Design the piece that joins a wheel motor's shaft to the wheel of a slow site vehicle.

Axial distances start at the shaft's 40 mm shoulder.
- Shaft: 32 mm, 64 mm long, with a 10 × 8 key 50 mm long and an M12 thread in its end. A 50 mm washer under the end bolt must clamp this piece against the shoulder.
- A steel disc, 12.7 mm thick with a 70.3 mm bore, takes the wheel's screws. Its outer face must stand at 57 mm.
- The wheel lies on that face, is 12.7 mm thick and is centred by its 90.3 mm bore. Nothing of this piece may stand out past the wheel.
- Torque: 700 N m from the motor, 800 N m from its brake. Wheel load: 3.5 kN, doubled by bumps.
- Wet concrete and washing.
- 480 a year.

The key decides the material. Braking with 800 N m on a 16 mm radius puts 50 kN on it. It stands about 3 mm into the bore over 50 mm, so the keyway's side sees some 330 MPa. S355 would be at its yield, so I use 42CrMo4, turned and zinc plated, with a broached keyway 10 mm wide. Welded cold, this steel hardens and cracks beside the seam. So the hub and the disc are heated to some 300 °C, welded with low-hydrogen wire and left to cool slowly, and are plated only after that.

The length is 66 mm, 2 mm more than the shaft, so the end washer presses on the hub and not on the shaft.

The boss is 70 mm across, and the disc slides over it from the motor's side until it meets a 90 mm collar. That shoulder sets the disc's face at 57 mm before welding. The collar is also the wheel's spigot: it is 9 mm long, so it ends inside the 12.7 mm wheel.

The part in FreeCAD (millimetres):

```python
"""Hub. z points outward along the shaft, whose shoulder is at z = -50: the brief's 57 mm is z = 7."""

import FreeCAD as App
import Part
from FreeCAD import Vector

HUB_BACK, HUB_FACE, HUB_END = -50, 7, 16
HUB_BOSS = 70
HUB_PILOT = 90
HUB_BORE = 32
HUB_KEY = (10, 19.3)


def block(x0, x1, y0, y1, z0, z1):
    return Part.makeBox(x1 - x0, y1 - y0, z1 - z0, Vector(x0, y0, z0))


def turned(profile):
    """Revolves (radius, z) points about z."""
    points = [Vector(r, 0, z) for r, z in profile]
    face = Part.Face(Part.makePolygon(points + points[:1]))
    return face.revolve(Vector(0, 0, 0), Vector(0, 0, 1), 360)


HUB_PROFILE = [(HUB_BORE / 2 + 0.5, HUB_BACK), (HUB_BOSS / 2 - 1, HUB_BACK), (HUB_BOSS / 2, HUB_BACK + 1), (HUB_BOSS / 2, HUB_FACE), (HUB_PILOT / 2, HUB_FACE), (HUB_PILOT / 2, HUB_END - 1),
               (HUB_PILOT / 2 - 1, HUB_END), (HUB_BORE / 2, HUB_END), (HUB_BORE / 2, HUB_BACK + 0.5)]

hub = turned(HUB_PROFILE)
hub = hub.cut(block(0, HUB_KEY[1], -HUB_KEY[0] / 2, HUB_KEY[0] / 2, HUB_BACK, HUB_END))

result = hub.removeSplitter()
Part.show(result)
```
